Behind a wheelchair's backrest, a push rod, its frame and the headrest's socket need a cover that also reaches the cushion's rear edge at the sides. Measure v up the back from its hinge and n rearward from the hinge line. Four spacers end at n 27.5, with M5 threads at v 130 and 235, 120 mm either side of the middle. The rod's gear case reaches n 66 between v 28 and 52, and the socket's rear face is at n 20.5. An M6 clamping knob enters from behind at v 400. The cushion is 390 mm wide, with its rear face at n −57.5, and frame cheeks stand 211 mm from the middle. Attendants may push it sideways with 200 N. It lives outdoors; 600 a year.

A curved, visible cover that lives in the sun suits ASA, injection moulded with a wall of nominally 3 mm; it is nearly 4 mm along the shoulders and thins to about 2 mm at the upper edge. The crown rises to n 82 near v 100 to 175, and falls away toward the headrest. Over the gear case, near the lower edge, the shell's inside is at about n 70, which leaves 4 mm.

The shell is at most 414 mm wide, inside the cheeks. Between v 108 and 152 its wings reach forward to about n −60, just past the cushion's rear face.

Four hollow wells run down from the outer surface to the spacers at n 27.5. Their 3 mm floors are clamped by M5 screws, so the shell's curved skin isn't squeezed. A hole of about 9.5 mm at v 400 passes the knob's M6 screw but not its grip, so the headrest can be set with the shell on.

Walls and wells are drafted along the rearward pull, so a mould without slides will do. A staggered field of 81 dimples, 1 mm deep, runs up the middle.

The model, in build123d:

```python
"""Back shell."""

import math
from bisect import bisect
from functools import cache
from itertools import accumulate
from build123d import *

def polar(origin, radius, angle):
    return (origin[0] + radius * math.cos(math.radians(angle)), origin[1] + radius * math.sin(math.radians(angle)))


def heading(start, end):
    return math.degrees(math.atan2(end[1] - start[1], end[0] - start[0]))


TUBE = 25
PAN_T = 3
BACK_TUBE_N = -42
PANEL_N = BACK_TUBE_N - TUBE / 2
STRUT_Y, STRUT_V, STRUT_L = 120, (130, 235), 82
SHELL_ROWS = [(20, 190, 70), (100, 206, 82), (175, 207, 82), (240, 200, 76), (310, 178, 64), (380, 145, 46), (440, 112, 22)]  # up, half width, crown
DIMPLE_R, DIMPLE_DEPTH, DIMPLE_PITCH, DIMPLE_START, DIMPLE_ROWS = 7, 1, 18, 62, 18  # a staggered field down the middle of the shell
KNOB_V = 400


def outline(*corners):
    """A polygon; a corner (x, y, r) is rounded."""
    ends = []
    for before, corner, after in zip(corners[-1:] + corners[:-1], corners, corners[1:] + corners[:1]):
        turn = (heading(corner, after) - heading(before, corner) + 180) % 360 - 180
        setback = corner[2] * math.tan(math.radians(abs(turn) / 2)) if len(corner) > 2 else 0
        ends.append((polar(corner, setback, heading(corner, before)), polar(corner, setback, heading(corner, after)), heading(before, corner)))
    edges = []
    for (enter, leave, way), (following, _, _) in zip(ends, ends[1:] + ends[:1]):
        if math.dist(enter, leave) > 1e-6:
            edges.append(Edge.make_tangent_arc(enter, polar((0, 0), 1, way), leave))
        edges.append(Edge.make_line(leave, following))
    face = Face(Wire(edges))
    return face if face.normal_at().Z > 0 else -face


def disc(centre, d):
    return Face(Wire.make_circle(d / 2, Plane(origin=(*centre, 0))))


def slab(face, z0, z1, plane=Plane.XY):
    """The face drawn on a plane and extruded from z0 to z1 along its normal."""
    return Solid.extrude(plane.offset(z0) * face, plane.z_dir * (z1 - z0))


def peg(centre, z0, d0, z1, d1):
    """An upright cone: a boss or a cored hole with its draft."""
    return Solid.make_cone(d0 / 2, d1 / 2, z1 - z0, Plane(origin=(*centre, z0), x_dir=(1, 2, 0), z_dir=(0, 0, 1)))


def section(x, y0, y1, z0, z1, n, mid, slope, side):
    """The outline across X at x: y0 to y1 wide at height mid, z0 to z1 high. n: 2 an ellipse, 3 full, 6 nearly square."""
    y, half, edges = (y0 + y1) / 2, (y1 - y0) / 2, []
    for high in (z1 - mid, z0 - mid):
        lean = min(slope * abs(high), 0.6 * half)
        turns = [k * math.pi / 400 for k in range(401)]
        rise = [abs(math.sin(t)) ** (2 / n) if 0 < k < 400 else 0 for k, t in enumerate(turns)]
        fine = [Vector(x, y + (half - lean * r) * math.copysign(abs(math.cos(t)) ** (2 / n), math.cos(t)), mid + high * r) for t, r in zip(turns, rise)]
        run = [0, *accumulate((b - a).length for a, b in zip(fine, fine[1:]))]
        spots = [(bisect(run, s := run[-1] * k / 12) - 1, s) for k in range(1, 12)]
        points = [fine[0], *(fine[i] + (fine[i + 1] - fine[i]) * ((s - run[i]) / (run[i + 1] - run[i])) for i, s in spots), fine[-1]]
        ways = [Vector(0, -lean, way * high).normalized() * (run[-1] / 12) for way in (1, -1)]
        edges.append(Edge.make_spline(points, ways, parameters=list(range(13)), scale=False))
    return Wire([edges[side < 0], Edge.make_line((x, y0, mid), (x, y1, mid))] if side else edges)


def domed(row, depth):
    """Rows that close an end over depth."""
    x, y0, y1, z0, z1, n, mid = row
    y = (y0 + y1) / 2
    return [(x + depth * (1 - math.sqrt(1 - f * f)), y + (y0 - y) * f, y + (y1 - y) * f, mid + (z0 - mid) * f, mid + (z1 - mid) * f, n, mid)
            for f in (0.12, 0.2, 0.3, 0.4, 0.5, 0.6, 0.7, 0.8, 0.87, 0.93, 0.97, 0.99, 1)]


def even(rows, count=24):
    """Rows at even steps, on curves that pass through the given ones and never overshoot them."""
    steps = [math.hypot(b[0] - a[0], max(abs(v - u) for u, v in zip(a[1:5], b[1:5]))) for a, b in zip(rows, rows[1:])]
    rates = [[(v - u) / h for u, v in zip(a, b)] for a, b, h in zip(rows, rows[1:], steps)]
    slopes = [rates[0], *([2 * p * q / (p + q) if p * q > 0 else 0 for p, q in zip(a, b)] for a, b in zip(rates, rates[1:])), rates[-1]]
    out = []
    for i in range(count):
        s, k = i * sum(steps) / (count - 1), 0
        while k < len(steps) - 1 and s > steps[k]:
            s, k = s - steps[k], k + 1
        t, h = s / steps[k], steps[k]
        out.append([(1 + 2 * t) * (1 - t) ** 2 * a + t * (1 - t) ** 2 * h * p + t * t * (3 - 2 * t) * b + t * t * (t - 1) * h * q
                    for a, b, p, q in zip(rows[k], rows[k + 1], slopes[k], slopes[k + 1])])
    return out


def sculpted(rows, dome=0, side=0, draft=1.5):
    """A smooth solid along X through rows (x, y0, y1, z0, z1, n, mid), its ends domed over that depth; side 1 or -1 keeps one half."""
    if dome:
        rows = domed(rows[0], dome) + rows[1:-1] + domed(rows[-1], -dome)[::-1]
    return Solid.make_loft([section(*row, math.tan(math.radians(draft)), side) for row in even(rows)])


def less(solid, tools):
    for tool in tools:
        solid = solid.cut(tool)
    return solid


def moulded(skin, room, keep, bosses=(), wells=(), windows=()):
    """A shell that is pulled along +Z: skin less room, trimmed to keep. Bosses stand in the room, wells are sunk from outside, windows go through."""
    with BuildPart() as piece:
        add(skin & keep)
        add(less(room, bosses), mode=Mode.SUBTRACT)
        for cut in (*wells, *windows):
            add(cut, mode=Mode.SUBTRACT)
    return piece.part


STRUTS = [(v, s * STRUT_Y) for v in STRUT_V for s in (-1, 1)]
SHELL_SEAT = PANEL_N + STRUT_L


@cache
def back_shell_form():
    """x runs up the back and z rearward. Its wings reach forward beside the cushion, above the armrests."""
    def bowl(wall):
        return sculpted([(v + (wall if v > 400 else -wall if v < 30 else 0), wall - half, half - wall, -150, crown - wall, 2.8, -72 - wall) for v, half, crown in SHELL_ROWS], side=1)
    trim = outline((32, 120), (37, 26, 6), (84, 22, 12), (108, -60, 8), (152, -62, 10), (192, 2, 45), (290, 13, 200), (420, 4, 6), (428, 120))
    skin, dimples = bowl(0), []
    for row in range(DIMPLE_ROWS):
        for k in range(row % 2 - 4, 5, 2):
            point, normal = skin.find_intersection_points(Axis((DIMPLE_START + row * DIMPLE_PITCH, k * DIMPLE_PITCH, 100), (0, 0, -1)))[0]
            dimples.append(Pos(point + normal * (DIMPLE_R - DIMPLE_DEPTH)) * Rot(0, 90, 0) * Rot(0, 0, 180) * Solid.make_sphere(DIMPLE_R))
    return dict(skin=skin, room=bowl(PAN_T), keep=slab(trim, -400, 400, Plane.XZ),
                bosses=[peg(p, SHELL_SEAT, 17, 90, 21) for p in STRUTS], wells=[*(peg(p, SHELL_SEAT + PAN_T, 11.5, 90, 15.5) for p in STRUTS), Compound(dimples)],
                windows=[slab(disc(p, 5.5), SHELL_SEAT - 1, SHELL_SEAT + PAN_T + 1) for p in STRUTS] + [peg((KNOB_V, 0), 20, 10, 60, 9)])


result = moulded(**back_shell_form())
```
